Two thin ball bearings, 100 × 125 × 13, carry a robot's wheel on a drum 100 across. Something must keep their inner rings apart.

Take the outboard face of the inner bearing as datum; the other bearing begins 10 mm further along the axle. The inner rings are 108 across outside. The turning rings and seals begin beyond that and must not be touched. The space is greased and sealed.

A side thrust of up to 1,300 N passes from one inner ring to the other when the tyre is pushed sideways. Nothing turns against the part. Each robot has four wheels, and 30 robots are built a year.

Only the inner rings may be touched, so the spacer is a plain ring that ends inside their 108 mm: 107 outside. The bore is 100.2, which slides over the drum with 0.1 mm all round and still keeps the ring central. Its length is 10, the distance between the bearings.

With 0.5 chamfers on all edges, each end face runs from 101.2 to 106 across, or 780 mm². A thrust of 1,300 N presses it with 1.7 MPa, so 6061 is ample and steel would only add weight.

What matters is that both faces are parallel, because a tilted face would tilt the thin inner ring. I turn the spacer from tube in two set-ups, the second against the finished first face. It has no holes and no fastening; the stack holds it.

The part in CadQuery (millimetres):

```python
"""Axle spacer."""

import cadquery as cq

LEAD_IN = 0.5
HUB_BEARING = (100, 125, 13)
INNER_BEARING_Z = -25
OUTER_BEARING_Z = -2

SPACER_Z = INNER_BEARING_Z + HUB_BEARING[2]

result = (
    cq.Workplane("XY")
    .circle((HUB_BEARING[0] + 7) / 2)
    .circle((HUB_BEARING[0] + 0.2) / 2)
    .extrude(OUTER_BEARING_Z - SPACER_Z)
    .edges("%CIRCLE")
    .chamfer(LEAD_IN)
)
```
